The controller of an open vehicle sits in a milled aluminium box that must stay dry under spray. This lid shuts it. From the centre of the box's top face, which measures 218 × 118 mm, six M4 threads lie at 0 and ±105 mm along the length, and ±55 mm across. A 2 mm O-ring lies in a groove 1.5 mm deep, 9.5 mm in from the box's edge, so the lid needs only a flat face against it. It is opened rarely, for a board change. We build 25 a year.

The groove is already in the box, so the lid can be a plain plate, laser-cut from 5052 aluminium. It has to stay flat between screws about 105 to 110 mm apart while it squeezes the O-ring by 0.5 mm, and I make it 3 mm thick.

The plate is 222 × 122, which overhangs the box by 2 mm all round. Without that overhang, the 4.5 mm screw holes would leave only 1.75 mm of metal to the edge; with it they leave 3.75. All six holes lie outside the O-ring, so water that creeps down a screw doesn't reach the board. Corners have a radius of 4.

The part in build123d (millimetres):

```python
"""Box lid."""

from build123d import *

BOW = -1
STERN = 1
ENDS = (BOW, STERN)
SKIN = 3
BOX = (218, 118, 40)
LID_SCREWS = [(k * (BOX[0] / 2 - 4), end * (BOX[1] / 2 - 4)) for k in (-1, 0, 1) for end in ENDS]


def holes(plane, points, diameter, depth):
    """Cuts holes that start on the plane and run against its normal."""
    for point in points:
        extrude(Face(Wire.make_circle(diameter / 2, plane.shift_origin(plane.from_local_coords(point)))), depth, dir=-plane.z_dir, mode=Mode.SUBTRACT)


with BuildPart() as lid:
    with BuildSketch():
        RectangleRounded(BOX[0] + 4, BOX[1] + 4, 4)
    extrude(amount=SKIN)
    holes(Plane.XY.offset(SKIN), LID_SCREWS, 4.5, SKIN)

result = lid.part
```
